- A horizontal drive shaft runs 96 mm above a flat steel plate. One end sits in a gearbox that fixes this height; the other needs a pillow block bearing, held up by this part.
- Pillow block: centre 47.6 mm above its foot. The foot is 167 x 48 mm and 17 mm thick, with two screw holes 127 mm apart.
- The plate below is 15 mm thick and tapped M12 at the same spacing, centred under the shaft.
- The bearing presses down with up to 3.5 kN.
- Screws are M12 x 80, with 2.5 mm washers.
- Indoors, dusty. 300 needed a year.

One size matters here, the height: 96 - 47.6 = 48.4 mm. An error in it would tilt the shaft in the gearbox. So the block is sawn from 50 mm square S235 bar and faced to that height, which takes off only 1.6 mm.

At 170 x 50 mm it supports the whole foot of the bearing. The 3.5 kN spreads over that area at under 1 MPa, so strength decides nothing, and a solid block is simpler than a welded stand.

Two plain 13.5 mm holes, 127 mm apart, let the M12 screws pass through to the plate. Foot, washer and riser take up 68 mm of the 80 mm screw, which leaves 12 mm in the thread. The riser needs no threads of its own, and the same two screws hold both pieces.

The model, in FreeCAD:

```python
"""Bearing riser."""

import FreeCAD as App
import Part
from FreeCAD import Vector

WORM_FOOT = 86
SOLE_T = 10
HEAD_H = SOLE_T + WORM_FOOT
UCP207 = {"height": 47.6, "bolts": 127}
RISER_H = HEAD_H - UCP207["height"]
CLEAR = {12: 13.5}


def holes(shape, d, places):
    drills = [Part.makeCylinder(d / 2, RISER_H + 2, Vector(x, y, -1)) for x, y in places]
    return shape.cut(drills)


def centred(w, h, t):
    return Part.makeBox(w, h, t, Vector(-w / 2, -h / 2, 0))


PILLOW_BOLTS = [(s * UCP207["bolts"] / 2, 0) for s in (-1, 1)]

riser = centred(170, 50, RISER_H)
riser = holes(riser, CLEAR[12], PILLOW_BOLTS)

result = riser
Part.show(result)
```
